This front panel surrounds the spray source of a mass spectrometer. Datum: the source axis at the front wall's outer face.

- The source mount, 112 × 124 mm with 5 mm corners, passes through, centred.
- Its latch lever ends 69 mm right, 20.5 mm out; a finger must get behind it. Hinge arms on the left start 21.5 mm out.
- The door's round shroud, 180 mm across, starts 45.5 mm out at the top. Cover the gap behind it there. Opened, its left side swings back to 33 mm from the wall.
- A 12.7 mm drain tube hangs below the mount, 48.5 mm out.
- A fan behind the wall, 133 mm down, needs air.
- 4.5 mm wall holes: 70 left and 85 right, 35 down and 102 up.
- Neighbours: 91 left, 118 up, 151 down; the cabinet's side is 115 right.

High voltage behind; solvent splashes. 500 a year.

The latch and hinges fix the depth. A face 20 mm from the wall passes 0.5 mm behind the lever's tip and 1.5 mm behind the hinge arms. A dish 26 × 30 mm and 15 mm deep gives a finger room behind the lever.

Dish, ribs and curved hood in one skin call for injection moulding, in flame-retardant PBT with 3 mm walls. The opening clears the mount by 1 mm all round.

PC-ABS, the usual choice for such panels, does not stand the solvent splashes: acetonitrile, which is common in LC, softens it and cracks it where it is stressed, as round the screws. PBT, which is partly crystalline, withstands them. It shrinks by 1.5 to 2%, against some 0.5% for PC-ABS, so the mould is cut larger than the panel by the chosen grade's figure. The model below has the panel's finished size.

The hood is a rib that stands 24 mm out on the shroud's curve and ends 1.5 mm short of it. It starts on the right above the dish, 21 degrees up, and stops at 126 degrees. Carried on down the left side, it would be hit by the opened shroud.

Air passes through 30 slots of 42 × 2 mm, 25 cm² in all. The mould's halves meet in them, so they need no slides. Ribs between the slots rise to 19 mm beside a channel 60 mm wide at the top and 48 mm at the bottom, which leaves the drain tube free.

The model, in build123d:

```python
"""Fascia, of flame-retardant PBT. Sizes are the finished part's: the mould adds the shrinkage."""

from build123d import *

FWD = (1, 0, 0)
AFT = (-1, 0, 0)
RIGHT = (0, 1, 0)
UP = (0, 0, 1)
DOWN = (0, 0, -1)
BELOW = (Align.CENTER, Align.CENTER, Align.MAX)
CUT = Mode.SUBTRACT
AXIS_Y, AXIS_Z = 60, 303  # the ion axis


def at(point, way=UP, x_dir=None):
    """A place whose z axis looks along way."""
    return Plane(point, x_dir=x_dir or (RIGHT if way[0] else FWD), z_dir=way).location


def ax(x, y=0, z=0):
    """A point, with y and z counted from the ion axis."""
    return (x, AXIS_Y + y, AXIS_Z + z)


def axial(x, turn=0):
    return at(ax(x), FWD) * Rot(Z=turn)


DEPTH = 600
SHEET = 1.5
FRONT_IN, FRONT = DEPTH / 2, DEPTH / 2 + SHEET
WALL, DRAFT, FRONT_D = 3, 1.5, 20  # mouldings
TOE_H = 28
TOE_D = 10
FASCIA_W, FASCIA_H, FASCIA_MID = 200, 266, (15, -16.5)
HOOD_D, HOOD_FROM, HOOD_TO = 24, 21, 126
FIN_TOP, FIN_PITCH, FINS, FIN_H, CHANNEL = -66, 5, 16, 19, 30
SWELLING, SWELLING_R = (0, -108, FRONT_D - 6), 13  # in the drain channel
DISH, DISH_Y = (26, 30, 15), 74  # room for a finger behind the latch lever
FASCIA_SCREWS = [at((FRONT_IN, y, z), AFT) for y in (-10, 145) for z in (268, 405)]
MOUNT_W = 112
MOUNT_H = 124
MOUNT_R = 5
SHROUD_R = 90


def turned(*profile):
    """A profile of (r, z) revolved about z; a third number rounds that corner."""
    with BuildPart() as p:
        with BuildSketch(Plane.XZ) as s:
            Polygon(*[point[:2] for point in profile], align=None)
            for r, z, radius in (point for point in profile if len(point) == 3):
                fillet(s.vertices().sort_by_distance((r, z, 0))[0], radius)
        revolve(axis=Axis.Z)
    return p.part


def slab(w, h, r, low, high, centre=(0, 0), taper=0):
    with BuildPart() as p:
        with BuildSketch(Plane.XY.offset(low)), Locations(centre):
            RectangleRounded(w, h, r) if r else Rectangle(w, h)
        extrude(amount=high - low, taper=taper)
    return p.part


def pad(w, h, inset=0, centre=(0, 0), toe=False):
    """The body of a moulded front, or with inset the room in it."""
    with BuildPart() as p:
        add(slab(w - 2 * inset, h - 2 * inset, 0, 0, FRONT_D - inset, centre, DRAFT))
        if toe:
            add(slab(2 * w, 2 * (TOE_H + inset), 0, TOE_D - inset, FRONT_D + 1, (0, -h / 2), -DRAFT), mode=CUT)
        fillet(p.edges().filter_by(lambda e: e.center().Z > 1), 1 if inset else 1.5)
    return p.part


def bosses(place, spots, low=0):
    """Cored bosses for 4.2 tapping screws."""
    with Locations(*[tuple((place.inverse() * spot).position)[:2] for spot in spots]):
        add(turned((1.75, low), (4.2, low), (4.4, FRONT_D - 2), (0, FRONT_D - 2), (0, FRONT_D - WALL), (1.55, FRONT_D - WALL)))


def louvre_fin(inner, outer):
    """A rib along x that climbs to the drain channel at inner."""
    with BuildPart() as p:
        with BuildSketch(Plane.YZ):
            Polygon((-1.1, -1), (1.1, -1), (0.8, FIN_H), (-0.8, FIN_H), align=None)
        extrude(amount=outer)
        with BuildSketch(Plane.XZ):
            Polygon((inner, -1), (outer, -1), (outer - 0.5, 1.5), (75, 1.5), (inner + 3, FIN_H), (inner + 0.6, FIN_H), align=None)
        extrude(amount=2, both=True, mode=Mode.INTERSECT)
    return p.part


def finger_dish(wall=0):
    w, h, depth = DISH
    return at((DISH_Y, 0, FRONT_D), DOWN) * slab(w + 2 * wall, h + 2 * wall, 6 + wall, 0, depth + wall, taper=DRAFT)


with BuildPart() as p:
    add(pad(FASCIA_W, FASCIA_H, 0, FASCIA_MID))
    with Locations(SWELLING):
        Sphere(SWELLING_R)
        Sphere(SWELLING_R - WALL, mode=CUT)
    add(pad(FASCIA_W, FASCIA_H, WALL, FASCIA_MID), mode=CUT)
    add(finger_dish(WALL))
    add(finger_dish(), mode=CUT)
    add(slab(MOUNT_W + 2, MOUNT_H + 2, MOUNT_R, FRONT_D - WALL, FRONT_D), mode=CUT)
    for z, thin in ((FRONT_D - 1, 0), (FRONT_D + HOOD_D, 0.5)):  # the hood, which carries on the shroud's curve
        with BuildSketch(Plane.XY.offset(z)):
            with BuildLine(mode=Mode.PRIVATE):
                arc = CenterArc((0, 0), SHROUD_R - 1, HOOD_FROM, HOOD_TO - HOOD_FROM)
            SlotArc(arc, WALL - 2 * thin)
    loft()
    for k in range(FINS):
        z, inner = FIN_TOP - k * FIN_PITCH, CHANNEL - 0.4 * k
        for turn, outer in ((0, 102), (180, 80)):
            add(Pos(0, z, FRONT_D) * Rot(Z=turn) * louvre_fin(inner, outer))
    with Locations((0, FIN_TOP - (FINS - 1) * FIN_PITCH / 2, FRONT_D)), GridLocations(108, FIN_PITCH, 2, FINS - 1):
        Box(42, 2, WALL, align=BELOW, mode=CUT)
    bosses(axial(FRONT), FASCIA_SCREWS)

result = p.part
```
